Each forearm of a toy robot has a small round trim disc on its outer side that looks like a screw head.

Depths are from the disc's outer face, along its axis.

- Front and rear forearm shells meet on a plane through this axis and close round the disc. They leave an opening of 8.6 mm and a groove of 10.0 mm diameter between 2.3 and 3.5 mm deep.
- The disc is laid in one shell before the other goes on. It may sit at any angle.
- It must not come out in a child's hands; it carries nothing else.
- Needed: 100,000 a year, two on each toy.

Since the shells close round it, the disc needs no fastener. A flange of 9.8 mm diameter and 1 mm thickness lies in the groove with 0.1 mm of air all round, and the 8.4 mm body fills the opening with the same gap.

It is moulded in ABS, parted behind the flange, with no slide. The back is hollowed to leave a 1.4 mm face and a skirt of about 1.1 mm. Near-even walls keep the small visible face flat.

A slot 0.9 mm wide and 0.4 mm deep makes the screw head; 1 mm of face remains under it. No key is needed, because any angle of the slot is right.

The gate's stub could hold the shells apart. The flange therefore has a flat 0.5 mm inside its edge, and the part is gated there.

CAD program (build123d, mm):

```python
"""Forearm disc."""

import math
from functools import cache
from build123d import *

DOME = "dome"
draft = 0.8
vestige = 0.5  # the room that a gate's stub needs
knob_d = 8.4
knob_flange = 9.8
knob_depth = 2.4


def sin(degrees):
    return math.sin(math.radians(degrees))


def cos(degrees):
    return math.cos(math.radians(degrees))


def turned(corners, at=Plane.XY):
    """A body of revolution about the plane's normal. Corners: radius, height, and how the line gets there: an arc's radius, or DOME for a sphere."""
    with BuildPart() as body:
        with BuildSketch(Plane.XZ):
            with BuildLine():
                for (r0, z0, *_), (r1, z1, *arc) in zip(corners, [*corners[1:], corners[0]]):
                    if arc == [DOME]:
                        centre = (r0 ** 2 - r1 ** 2 + z0 ** 2 - z1 ** 2) / (2 * (z0 - z1))
                        arc = [math.copysign(math.hypot(r0, z0 - centre), z0 - z1)]
                    RadiusArc((r0, z0), (r1, z1), *arc) if arc else Line((r0, z0), (r1, z1))
            make_face()
        revolve()
    return at * body.part.solid()


def gate_flat(radius, back):
    """A drafted flat on a disc's flange, which keeps the gate's stub clear of the groove."""
    return Plane((radius - vestige, 0, back), x_dir=(0, 1, 0), z_dir=(cos(draft), 0, sin(draft))) * Solid.make_box(radius * 2, 3, 2, Plane((-radius, -1, 0)))


@cache
def make_forearm_disc():
    outer, back = knob_d / 2, -knob_depth - 1
    with BuildPart() as disc:
        add(turned([(0, -1.4), (outer - 1.15, -1.4), (outer - 1.1, back), (knob_flange / 2, back), (knob_flange / 2 - 0.02, -knob_depth), (outer, -knob_depth), (outer - 0.05, -0.4), (outer - 0.45, 0, -0.4), (0, 0)]))
        with BuildSketch():
            Rectangle(0.9, knob_d + 1)
        extrude(amount=-0.4, taper=10, mode=Mode.SUBTRACT)
        add(gate_flat(knob_flange / 2, back), mode=Mode.SUBTRACT)
    return disc.part


result = make_forearm_disc()
```
